- Ties a robot's internal cable bundle down beside each joint, so that the cables twist along a free length and not at the drives' plugs.
- Seat: two cast lugs, each at least 10 mm wide, with M3 threads 48 mm apart and 6 mm deep. Datum: midway between the threads. The cables cross at right angles to the line of the threads.
- Bundles from 6.6 to 23.1 mm thick lie against one face, held by one cable tie up to 7.6 mm wide.
- Pull on the tie: up to 50 N away from the seat, reversing with every joint movement.
- Cables rub here for years, in dry indoor air with some dust.
- Yearly need: 2,600.

A flat strip across the two lugs does the job, so it is laser cut from DC01 and zinc plated, with no bend. One shape serves all bundle sizes because the tie adapts to them.

The strip is 58 × 10 mm with 3.4 mm holes 48 mm apart. In the middle it widens to 15 mm for two slots of 6 × 9 mm. The tie passes under the 5 mm of metal between them and cannot slide along the strip.

The weakest section is beside a slot, where two 3 mm strips remain. A 50 N pull gives 25 × 21.5 = 540 N mm there. In 3 mm sheet with rounded edges that is about 64 MPa; in 2 mm it would be about 147 MPa, too near yield for a load that reverses. Rounding the ends and slot corners in outline alone would not spare the cables and the tie: they bear on the strip's long sides and the slot edges, which would chafe them if left square through the sheet. So the outline and both slots have a 0.5 mm radius on both faces, made ahead of plating; it raises the stress beside the slot from 60 MPa to the 64 MPa above.

CAD program (CadQuery, mm):

```python
"""Cable bracket. A strip across the cable way, with two slots for the tie"""

import cadquery as cq

CLEARANCE = {2.5: 2.7, 3: 3.4, 4: 4.5, 5: 5.5, 6: 6.6, 10: 11}
BRIDGE_SPAN = 48
BRIDGE_WIDTH = 10
BRIDGE_SHEET = 3
EDGE_RADIUS = 0.5  # where cables and tie rub, on both faces; made before plating

pad = cq.Workplane("XY").rect(24, 15).extrude(BRIDGE_SHEET).edges("|Z").fillet(2)
slots = (
    cq.Workplane("XY")
    .rarray(11, 1, 2, 1)
    .rect(6, 9)
    .extrude(BRIDGE_SHEET)
    .edges("|Z")
    .fillet(1)
)

bracket = (
    cq.Workplane("XY")
    .slot2D(BRIDGE_SPAN + BRIDGE_WIDTH, BRIDGE_WIDTH)
    .extrude(BRIDGE_SHEET)
    .union(pad)
    .cut(slots)
)

# Outline and slots; the screw holes, drilled afterwards, stay square
bracket = bracket.faces("|Z").edges().fillet(EDGE_RADIUS)
bracket = (
    bracket.faces(">Z")
    .workplane(origin=(0, 0, BRIDGE_SHEET))
    .rarray(BRIDGE_SPAN, 1, 2, 1)
    .hole(CLEARANCE[3])
)

result = bracket
```
